Design the deck of a palm-sized toy quadcopter. Datum: craft's centre on the floor, x forward, z up, mm.

- Lower frame: rim at z 28.3, four 34.2 radius arcs about (±36, ±36), swelling by up to 3.2 near the corners, with hollows 53.8 from the centre. Duct walls, 59.4 across, rise through the deck.
- Towers with 1.6 holes, open below: (±65.3, ±52.2), (0, ±45), (-45, 0), tops z 26.1. At (38.9, 0) a like tower carries the video unit's circuit board, which has a hole over the tower's; the board's top, z 26.9, must be clamped.
- A 63 ring lies round each duct. Its 4 wide hooks, at 41, 139, 225 and 319° (0° fore-and-aft away from centre, 90° outward), catch 3.4 below the seat, out to radius 32.2.
- Flight board, top z 27.4, is pushed up at (20.3, 0) and (-8, 0).
- Camera pins, 2 across, x 48.6, z 20.3, |y| 4.4 to 5.9, lie in saddles open upward; keep them in.
- Wiring reaches z 35.0 amidships.

Falls of 1 m; 100,000 yearly.

The deck has to close the hull, catch the rings' hooks, and hold down the boards and the camera's pins, so one moulding does all of it. ABS takes the knocks, and at 100,000 a year the mould pays. The wall is 1.2 mm, since the plastic must flow round four large holes.

The dome rises to z 37.1, which leaves its inside 0.9 mm above the wiring. Each duct hole is at most 61.8 mm across, so the 63 mm ring has a seat of at least 0.6 mm. Three lugs in each hole stop 0.21 to 0.25 mm from the duct's wall, which tapers upward, and centre the deck on the frame.

Notches 4.2 mm wide pass the hooks, and ledges beneath leave 0.2 mm over each barb so that every hook clicks in. Eight 3 mm bosses take tapping screws from below. Three 1.5 mm pins back the flight board near its two push points. Two prongs end 0.1 mm above the camera's pins. Everything draws straight down, so the mould needs no slides. Without draft the duct holes, lugs and notches, and the ledges' inner faces and sides, up to 3.2 mm deep, would drag on the steel, so they lean by 0.55°. Over 3.2 mm that is only 0.03 mm, and each barb still has 0.6 mm of ledge to hold on to.

CAD program (CadQuery, mm):

```python
"""Top shell."""

import math
from itertools import accumulate
import cadquery as cq

ROTOR = 36  # each rotor axis from both centre planes
CORNERS = {"front left": (1, 1), "front right": (1, -1), "rear right": (-1, -1), "rear left": (-1, 1)}
WALL = 0.9
DECK_WALL = 1.2
DUCT_WALL = 0.7
DRAFT = 0.55  # bores, bosses and ribs
CREASE, SEAM = 28.8, 28.3  # where the deck meets the band; the top shell ends in a land just under it
RING = 34.2  # outer radius of a duct ring at the seam
WAIST = 53.8  # the hollow between two rings, from the centre
WAIST_R = (ROTOR**2 + (WAIST - ROTOR) ** 2 - RING**2) / (2 * (RING + ROTOR - WAIST))
BORE = 29  # duct radius at the seam
STEP = (34, 35.4)  # bearings from the nose between which the side bumper steps out
BUMPER = [(35, 3.2, 1.1), (41, 2.1, 1.05), (49, 1, 1), (57, 0.2, 0.9), (65, -0.3, 0.7), (74, -0.2, 0.3), (80, 0, 0)]  # bearing, out, up
HUMP, HUMP_FLAT, HUMP_FULL = 8.3, 12, 2.6  # the deck's crown over the crease, the radius of its flat, how full its curve is
SHOULDER = [(12, 0), (36, 3), (50, 3.4), (58, 3), (66, 2.5), (76, 2), (86, 1.8)]  # distance from the centre, ring's top over the crease
BEARINGS = [0, 2.5, 4.5, 6, 7, 8, 9, 10, 11, 13, 16, 20, 24, 28, 31, 32.8, 33.6, 34, 34.35, 34.7, 35.05, 35.4, 35.9, 36.8, 38.5,
            41, 45, 49, 53, 57, 61, 65, 69, 73, 76, 78.5, 80.3, 82.5, 85, 87.5, 90]  # stations of the skin's sections
CONTOURS = [1, 0.994, 0.986, 0.976, 0.964, 0.95, 0.935, 0.92, 0.9, 0.88, 0.86, 0.84, 0.81, 0.77, 0.72, 0.67, 0.61, 0.55, 0.49, 0.43, 0.37, 0.31, 0.25, 0.2, 0.16, 0.14, 0.13]
GRILLE_R = 31.5  # outer radius of the ring round each duct, which is the rim of the duct's grille
HOOK_ANGLES = (41, 139, 225, 319)
HOOK_W = 4
HOOK_L = 3.4
HOOK_ROOM = 0.2  # between a barb and its ledge with the rim on the deck, so that every hook clicks in
SHELL_HOLE, LUG_ANGLES, LUG_W, LUG_PLAY = 30.8, (90, 210, 330), 3, 0.2  # the shell's hole under the rim, at its narrow upper end, and its lugs that centre it on the duct
PIVOT = cq.Vector(48.6, 0, 20.3)
HEAD_W = 8.8
PIN_D = 2
PIN_PLAY = 0.1
HEAD_PLAY = 0.2
SADDLE_T = 1.2
PILOT_D = 1.1
BOSS_D = 3.2
SCREW_SEAT = 25.2
RING_SCREW = (33.5, 29)  # radius and angle about the rotor, inside the bumper
NOSE_SCREW, WAIST_SCREWS = (38.9, 0), [(0, 45), (-45, 0), (0, -45)]  # the one in the nose also clamps the video unit
PCB_T, BOARD_Z = 0.8, 26.6
BACKERS, BACKER_D = [(20.6, 3.6), (20.6, -3.6), (-8, 5.8)], 1.5  # take the push of the button and of the pack
VIDEO = (21, 11.5, 0.8)
TAN = math.tan(math.radians(DRAFT))
DUCT_BACK = BORE + DUCT_WALL
TOWER_TOP = SCREW_SEAT + WALL
BOARD_TOP = BOARD_Z + PCB_T
VIDEO_TOP = TOWER_TOP + VIDEO[2]
CHEEK = HEAD_W / 2 + HEAD_PLAY


def ease(t):
    t = min(max(t, 0), 1)
    return t * t * (3 - 2 * t)


def curve(rows, x, column=1):
    """A smooth run through the rows that never overshoots them."""
    xs, ys = [r[0] for r in rows], [r[column] for r in rows]
    x = min(max(x, xs[0]), xs[-1])
    k = min(sum(v <= x for v in xs), len(xs) - 1) - 1
    rate = lambda i: (ys[i + 1] - ys[i]) / (xs[i + 1] - xs[i]) if 0 <= i < len(xs) - 1 else 0
    slope = lambda i: 2 * rate(i - 1) * rate(i) / (rate(i - 1) + rate(i)) if rate(i - 1) * rate(i) > 0 else 0
    h = xs[k + 1] - xs[k]
    t = (x - xs[k]) / h
    return ys[k] + (ys[k + 1] - ys[k]) * ease(t) + h * t * (1 - t) * ((1 - t) * slope(k) - t * slope(k + 1))


def polar(r, angle, z=0):
    a = math.radians(angle)
    return cq.Vector(r * math.cos(a), r * math.sin(a), z)


def at_rotor(corner, p):
    """A point about the front left rotor, carried to any corner."""
    return cq.Vector(corner[0] * (ROTOR + p.x), corner[1] * (ROTOR + p.y), p.z)


def turned(shape, angle):
    return shape.rotate(cq.Vector(0, 0, 0), cq.Vector(0, 0, 1), angle)


def four(*shapes):
    """Features of the front left duct, mirrored to all four."""
    left = [s.translate(cq.Vector(ROTOR, ROTOR, 0)) for s in shapes]
    front = left + [s.mirror("XZ") for s in left]
    return front + [turned(s, 180) for s in front]


def pin(at, d, root, tip):
    """A boss or core pin along z that is d across at its tip and grows toward its root."""
    at, length = cq.Vector(at), abs(tip - root)
    plane = cq.Plane(origin=(at.x, at.y, root), xDir=(1, 1, 0), normal=(0, 0, tip - root))
    return cq.Solid.makeCone(d / 2 + length * TAN, d / 2, length).moved(cq.Location(plane))


def rib(x0, x1, y0, y1, root, tip):
    """A rib along z with these sizes at its tip, drafted toward its root."""
    grow = 2 * abs(tip - root) * TAN
    return (
        cq.Workplane("XY", origin=((x0 + x1) / 2, (y0 + y1) / 2, root))
        .rect(abs(x1 - x0) + grow, abs(y1 - y0) + grow)
        .workplane(offset=tip - root)
        .rect(abs(x1 - x0), abs(y1 - y0))
        .loft(ruled=True)
        .val()
    )


def bumper(bearing, column):
    return curve(BUMPER, bearing, column) * ease((bearing - STEP[0]) / (STEP[1] - STEP[0]))


def outline(bearing):
    """The point of the seam's outline at a station of the first quarter."""
    radius = RING + bumper(bearing, 1)
    a, hollow = math.radians(min(bearing, 90 - bearing)), WAIST + WAIST_R
    touch = cq.Vector(ROTOR, ROTOR, 0) + cq.Vector(hollow - ROTOR, -ROTOR, 0).normalized() * RING
    if a < math.atan2(touch.y, touch.x):
        return polar(hollow * math.cos(a) - math.sqrt(WAIST_R**2 - (hollow * math.sin(a)) ** 2), bearing)
    return polar(ROTOR * (math.cos(a) + math.sin(a)) + math.sqrt(radius**2 - (ROTOR * (math.cos(a) - math.sin(a))) ** 2), bearing)


def locate(x, y):
    """Distance and bearing from the centre, distance from the nearest rotor, and depth inside the outline."""
    x, y = abs(x), abs(y)
    bearing, r = math.degrees(math.atan2(y, x)), math.hypot(x - ROTOR, y - ROTOR)
    along, across = WAIST + WAIST_R - max(x, y), min(x, y)
    in_waist = across * (WAIST + WAIST_R - ROTOR) < along * ROTOR
    depth = math.hypot(along, across) - WAIST_R if in_waist else RING + bumper(bearing, 1) - r
    return math.hypot(x, y), bearing, r, max(depth, 0)


def deck(x, y):
    """Height of the top skin: the hump flows into the rings' shoulders."""
    far, bearing, r, depth = locate(x, y)
    hump = HUMP * max(1 - (max(far - HUMP_FLAT, 0) / (WAIST - HUMP_FLAT)) ** HUMP_FULL, 0)
    gap = max(r - GRILLE_R, 0)
    shoulder = (curve(SHOULDER, far) + bumper(bearing, 2) * ease(far / WAIST * 2 - 1)) * (1 - (gap / (gap + depth)) ** 2)
    return CREASE + (hump**4 + shoulder**4) ** 0.25


def inside(skin, wall):
    """The face that lies one wall below a skin."""
    ball = [polar(wall * f, a, wall * math.sqrt(1 - f * f)).toTuple() for f in (0.35, 0.65, 0.9) for a in range(0, 360, 30)]
    ball = [(0, 0, wall), *ball]
    return lambda x, y: min(skin(x + u, y + v) - w for u, v, w in ball)


def contour(size, height):
    """The outline, drawn smaller by size and laid on a skin: four splines that meet on the diagonals."""
    quarter = [outline(b) for b in BEARINGS]
    half = quarter + [cq.Vector(-p.x, p.y, 0) for p in quarter[-2::-1]]
    plan = half + [cq.Vector(p.x, -p.y, 0) for p in half[-2:0:-1]]
    points = [cq.Vector(p.x * size, p.y * size, height(p.x * size, p.y * size)) for p in plan]
    count, n, first = len(plan), len(BEARINGS) - 1, BEARINGS.index(45)
    chord = lambda i: (plan[(i + 1) % count] - plan[i % count]).Length
    way = lambda i: (points[(i + 1) % count] - points[(i - 1) % count]) * (1 / (chord(i) + chord(i - 1)))
    joints = [first, 2 * n - first, 2 * n + first, 4 * n - first, 4 * n + first]
    return cq.Wire.assembleEdges(
        [cq.Edge.makeSpline([points[i % count] for i in range(a, b + 1)], tangents=[way(a), way(b)],
                            parameters=[0.0, *accumulate(map(chord, range(a, b)))], scale=False)
         for a, b in zip(joints, joints[1:])])


def capped(lip, rings):
    """A solid from a flat lip, over a straight band to the first ring, and on through the others."""
    band = [cq.Face.makeRuledSurface(a, b) for a, b in zip(lip.Edges(), rings[0].Edges())]
    skin = [f for f in cq.Solid.makeLoft(rings).Faces() if f.geomType() != "PLANE"]
    ends = [cq.Face.makeFromWires(lip), cq.Face.makeFromWires(rings[-1])]
    return cq.Solid.makeSolid(cq.Shell.makeShell([*ends, *band, *skin]))


def dome(skin, rim):
    """A solid under a skin that comes down to its rim, with the land below it."""
    return capped(contour(1, lambda x, y: rim - CREASE + SEAM), [contour(1, lambda x, y: rim), *(contour(s, skin) for s in CONTOURS[1:])])


def ring_screws():
    return [at_rotor(c, polar(*RING_SCREW)) for c in CORNERS.values()]


def case_screws():
    return [*ring_screws(), *(cq.Vector(p) for p in WAIST_SCREWS)]


def boss_feet():
    """Where the top shell's bosses stand: on the frame's towers, and in the nose on the video unit."""
    return [*(cq.Vector(p.x, p.y, TOWER_TOP) for p in case_screws()), cq.Vector(*NOSE_SCREW, VIDEO_TOP)]


def hook_catch(angle):
    """Height of a barb's holding face at the edge of its ledge."""
    p = at_rotor((1, 1), polar(GRILLE_R, angle))
    return round(deck(p.x, p.y) - HOOK_L, 1)


def shell_openings():
    """Duct holes, each with three lugs, and notches for the hooks of its grille. They widen downward, the way the core draws."""
    notches = [turned(rib(BORE, GRILLE_R + 0.05, -HOOK_W / 2 - 0.1, HOOK_W / 2 + 0.1, hook_catch(a), hook_catch(a) + HOOK_L + 1), a) for a in HOOK_ANGLES]
    lugs = [turned(rib(DUCT_BACK + LUG_PLAY, RING, -LUG_W / 2, LUG_W / 2, 41, SEAM), a) for a in LUG_ANGLES]
    return four(pin((0, 0), 2 * SHELL_HOLE, SEAM - 2, 40).fuse(*notches).cut(*lugs))


def shell_fittings():
    """Screw bosses, pins that back the flight board, the ledges for the grilles' hooks, and two prongs that keep the camera's pins in their saddles."""
    bosses = [pin(p, BOSS_D - 0.2, 38, p.z) for p in boss_feet()] + [pin(p, BACKER_D, 38, BOARD_TOP) for p in BACKERS]
    r = GRILLE_R + 0.05
    heights = {a: hook_catch(a) + HOOK_ROOM for a in HOOK_ANGLES}
    ledges = four(*[turned(rib(r - 0.2, r + 1, -HOOK_W / 2, HOOK_W / 2, 39, z), a) for a, z in heights.items()])  # the notches cut their inner faces
    y = CHEEK + 0.15
    prongs = [rib(PIVOT.x - PIN_D, PIVOT.x + PIN_D, s * y, s * (y + SADDLE_T), 36, PIVOT.z + PIN_D / 2 + PIN_PLAY) for s in (1, -1)]
    return bosses + ledges + prongs


def shell_pilots():
    return [pin(p, PILOT_D - 0.06, p.z, min(deck(p.x, p.y) - 1.2, p.z + 5)) for p in boss_feet()]


def shell_room():
    return dome(inside(deck, DECK_WALL), CREASE - DECK_WALL).cut(*shell_fittings())


def shell_hangers():
    """What reaches below the seam."""
    openings = shell_openings()
    below = cq.Solid.makeBox(200, 200, SEAM, cq.Vector(-100, -100, 0))
    return [f.intersect(below).cut(*openings) for f in shell_fittings() if f.BoundingBox().zmin < SEAM - 0.01]


result = (
    cq.Workplane(obj=dome(deck, CREASE))
    .cut(cq.Workplane(obj=shell_room()))
    .union(cq.Workplane().newObject(shell_hangers()))
    .cut(cq.Workplane().newObject(shell_openings() + shell_pilots()))
)
```
